This is the cabinet wall that carries the door, on a robot's control cabinet (200 a year, dry hall). Measure back from the cabinet's front and up from the deck.

- Cabinet: 597 mm long, 925 high. A desk slopes back at 40° from 672 mm up. The front corner is cut off, 35 mm back by 45 across, and takes the M22 mains gland at 150 up.
- Door: from 71.5 to 539.5 back and 49.5 to 875.5 up, its front top corner cut parallel to the desk from 666 up. It weighs about 6 kg. A frame 16 mm deep is welded behind the opening.
- Hinges: M5 screws 565 back, at 187, 217, 703 and 733 up.
- Deck: M5 threads at 108 and 418 back, 36 in from the wall's face.
- Two M12 air fittings in front of the door.

Desk and back wall are welded on.

The wall, the cut corner and the floor flange are one piece of 1.5 mm DC01, laser-cut and bent. That saves one of the corner's two seams beside the mains gland, whose 22.5 mm hole sits in the middle of the corner's 57 mm face.

The opening follows the door with a 3 mm gap. It leaves a flat strip of about 32 mm in front, wide enough for the two 12.5 mm air holes, and 54.5 mm behind for the hinges. The hinge screws get clinch nuts in 6.4 mm holes, because 1.5 mm of sheet holds no useful M5 thread. A 6 kg door pulls on its upper hinge with only about 27 N: 59 N × 235/516.

So large an opening leaves a limp frame until the door frame is welded behind it. I accept that, as a fixture holds the cabinet for welding anyway.

The 48 mm floor flange has 6.6 mm holes, which give the welded cabinet some play over the deck's M5 threads.

CAD program (build123d, mm):

```python
"""Door side."""

import math
from functools import cache
from build123d import *

CLINCH_HOLE = {4: 5.4, 5: 6.4}
EDGE = 0.3
SHORT_CUT = 50  # shorter cuts end a flange or a relief, where no hand comes
RAIL = 90
DECK_T = 5
DECK_Z = RAIL + DECK_T
TOP_Z = 1020
SHEET = 1.5
SHEET_R = 1.5
FLOOR_LIP = 48
WELD_GAP = 0.15
CABINET_X, CABINET_L, CABINET_HALF, CABINET_H = -898, 597, 250, TOP_Z - DECK_Z
FRONT_H, SLOPE, CORNER_L, CORNER_W = 672, 40, 35, 45
DOOR_U = (70, 541)
DOOR_V = (48, 877)
DOOR_SHOULDER = 667
DOOR_GAP = 3
HINGE_V = (202, 718)
HINGE_SCREWS = [(24, -15), (24, 15)]
AIR_U, AIR_V = 50, (70, 113)
GLAND_V = 150
PANEL_HOLE = 22.5
FLOOR_SCREW_Y = 214
FLOOR_HOLE = 6.6
CABINET_SCREW_X = (-790, -480)


def cos(degrees):
    return math.cos(math.radians(degrees))


def tan(degrees):
    return math.tan(math.radians(degrees))


def outline(*points, on=Plane.XY):
    """A sketch through the corners; a third number chamfers that corner."""
    corners = []
    for before, here, after in zip(points[-1:] + points[:-1], points, points[1:] + points[:1]):
        p = Vector(here[:2])
        corners += [p + (Vector(q[:2]) - p).normalized() * here[2] for q in (before, after)] if len(here) > 2 else [p]
    if sum(a.cross(b).Z for a, b in zip(corners, corners[1:] + corners[:1])) < 0:
        corners.reverse()
    with BuildSketch(on) as sketch:
        Polygon(*corners, align=None)
    return sketch.sketch


def half_section(*points):
    """The section of a turned piece, as (diameter, z) or (diameter, z, chamfer)."""
    return outline(*[(p[0] / 2, *p[1:]) for p in points], on=Plane.XZ)


@cache
def turned(*points):
    with BuildPart() as piece:
        revolve(half_section(*points), Axis.Z)
    return piece.part


class Bore(BasePartObject):
    """A hole down from each location; its section is (diameter, depth) pairs."""

    def __init__(self, *section):
        super().__init__(turned((0, 1), (section[0][0], 1), *[(d, -z) for d, z in section], *[(0, -section[-1][1])] * bool(section[-1][0])), mode=Mode.SUBTRACT)


def plain_hole(d, depth):
    Bore((d, depth))


def setback(angle, t=SHEET, r=SHEET_R):
    return (r + t) * tan(abs(angle) / 2)


def flange(wall, a, b, angle, shape, t=SHEET, r=SHEET_R):
    """Bends a flange up (down, if angle is negative) from the edge a-b of a sheet wall, which lies to the edge's left.
    shape: its flat length, or its corners about the middle of the edge. Returns the flange's plane."""
    a, b = wall.from_local_coords(a), wall.from_local_coords(b)
    along, half = (a - b).normalized(), (a - b).length / 2
    hinge = Axis((a + b) / 2 + wall.z_dir * (t + r if angle > 0 else -r), along * math.copysign(1, angle))
    root = Face(Wire.make_polygon([a, b, b + wall.z_dir * t, a + wall.z_dir * t]))
    revolve(root, hinge, abs(angle))
    plane = Plane(hinge.position + ((a + b) / 2 - hinge.position).rotate(Axis((0, 0, 0), hinge.direction), abs(angle)), x_dir=along,
                  z_dir=wall.z_dir.rotate(Axis((0, 0, 0), hinge.direction), abs(angle)))
    corners = shape if isinstance(shape, list) else [(-half, 0), (half, 0), (half, shape), (-half, shape)]
    extrude(outline(*corners, on=plane), t, dir=plane.z_dir)
    return plane


def pierce(wall, points, d, t=SHEET):
    with Locations([Location(wall) * Pos(x, y, t) for x, y in points]):
        plain_hole(d, t + 0.1)


def broken(sheet, size, t=SHEET):
    """The sheet with its long cuts broken on both faces, or with size 0 as it leaves laser and brake. Round holes stay sharp for their nuts and fittings"""
    with BuildPart() as piece:
        add(sheet)
        cuts = piece.faces().filter_by(GeomType.PLANE).filter_by(lambda f: SHORT_CUT * t < f.area < f.outer_wire().length * t / 2)
        if size:
            chamfer(cuts.edges().filter_by(lambda e: e.length > t + 0.01), size)
    return piece.part


CORNER_ANGLE = math.degrees(math.atan2(CORNER_W, CORNER_L))
CORNER_SPAN = math.hypot(CORNER_L, CORNER_W)
BEND = setback(90)


def door_corners(grow):
    """The door's outline, so much outside the middle of its gap."""
    (u0, u1), (v0, v1) = (DOOR_U[0] - grow, DOOR_U[1] + grow), (DOOR_V[0] - grow, DOOR_V[1] + grow)
    shoulder = DOOR_SHOULDER + grow * (1 / cos(SLOPE) - tan(SLOPE))
    return [(u0, v0), (u1, v0), (u1, v1), (u0 + (v1 - shoulder) / tan(SLOPE), v1), (u0, shoulder)]


def under_desk(u):
    return FRONT_H + u * tan(SLOPE) - SHEET / cos(SLOPE) - WELD_GAP


def cabinet_side(way):
    """A side wall with its cut corner and floor flange, bent up (1) or down (-1)."""
    back = setback(CORNER_ANGLE)
    u0, top, span = CORNER_L + back, CABINET_H - SHEET - WELD_GAP, CORNER_SPAN - back - 0.6
    fold_top = under_desk(CORNER_L - back * cos(CORNER_ANGLE))
    half = (fold_top - BEND) / 2
    with BuildPart() as side:
        extrude(outline((u0, BEND), (CABINET_L, BEND), (CABINET_L, top), ((top - under_desk(0)) / tan(SLOPE), top), (u0, under_desk(u0))), SHEET)
        corner = flange(Plane.XY, (u0, fold_top), (u0, BEND), way * CORNER_ANGLE, [(-half, 0), (half, 0), (half - span * cos(CORNER_ANGLE) * tan(SLOPE), span), (-half, span)])
        pierce(corner, [(GLAND_V - BEND - half, CORNER_SPAN / 2 - back)], PANEL_HOLE)
        a, b = u0 + 10, CABINET_L - 4
        floor = flange(Plane.XY, (a, BEND), (b, BEND), way * 90, FLOOR_LIP - BEND)
        pierce(floor, [((a + b) / 2 - x + CABINET_X, CABINET_HALF - FLOOR_SCREW_Y - BEND) for x in CABINET_SCREW_X], FLOOR_HOLE)
    return side.part


def hinge_screws(side):
    """On the door (-1) or on the cabinet (1)."""
    return [(DOOR_U[1] + side * u, v + dv) for v in HINGE_V for u, dv in HINGE_SCREWS]


edge = EDGE

with BuildPart() as side:
    add(cabinet_side(-1))
    extrude(outline(*door_corners(DOOR_GAP / 2)), SHEET, mode=Mode.SUBTRACT)
    pierce(Plane.XY, hinge_screws(1), CLINCH_HOLE[5])
    pierce(Plane.XY, [(AIR_U, v) for v in AIR_V], 12.5)

result = broken(side.part, edge)
```
